- We need 10,000 of these a year, two for each toroidal transformer.
- Two of them enclose a steel ring of 179 mm outside, 103 mm inside and 50 mm height, and insulate it from a mains winding at 230 V.
- The ring is wound from strip and has sharp edges. Its height may not keep the halves from resting on it.
- 350 turns of 1.4 mm enamelled wire are wound tight over the outside, round every edge.
- Adhesive tape will close the joint between the halves at mid-height.
- Room, from the ring's axis and mid-height: radius 49.0 to 92.0 mm, and 27 mm up or down. Space in the hole is precious.
- Temperature about 105 °C; the material must not feed a flame.

Two identical halves need only one mould, and 10,000 a year pays for it. Flame-retardant PA6 with 30% glass stays stiff under the wire's pull at 105 °C.

Each cap is a ring-shaped channel with a 1.2 mm wall, thin enough to spare the hole. It clears the steel by 0.5 mm a side at the floor, and 1° of draft opens that to 0.9 mm at the rim, which also guides the cap on.

The skirt is 24.8 mm deep, 0.2 mm short of half the steel's height. So both floors seat on the steel before the rims meet, and a 0.4 mm gap is left for the tape to cover.

The outer edges have a 1.7 mm radius, more than one diameter of the 1.4 mm wire, so the enamel is not bent over a sharp corner. The inner corner is 0.5 mm, which keeps the wall nearly even round the bend.

CAD program (CadQuery, mm):

```python
"""Core cap."""

from math import radians, tan
import cadquery as cq

core_od = 179
core_id = 103
cap_wall, cap_play, cap_skirt, cap_draft, cap_fillet = 1.2, 0.5, 24.8, 1, 0.5
ring_r, core_build = (core_od + core_id) / 4, (core_od - core_id) / 2


def channel(off):
    """Section of a cap's hollow, grown by off; its floor is z = 0 and it opens downward."""
    half, slope = core_build / 2 + cap_play + off, tan(radians(cap_draft))
    foot, top = half + cap_skirt * slope, half - off * slope
    return (
        cq.Sketch()
        .polygon([
            (ring_r - foot, -cap_skirt),
            (ring_r + foot, -cap_skirt),
            (ring_r + top, off),
            (ring_r - top, off),
            (ring_r - foot, -cap_skirt),
        ])
        .vertices(">Y")
        .fillet(cap_fillet + off)
    )


cap = cq.Workplane("XZ").placeSketch(channel(cap_wall)).revolve(360, (0, 0, 0), (0, 1, 0))
hollow = cq.Workplane("XZ").placeSketch(channel(0)).revolve(360, (0, 0, 0), (0, 1, 0))

result = cap.cut(hollow)
```
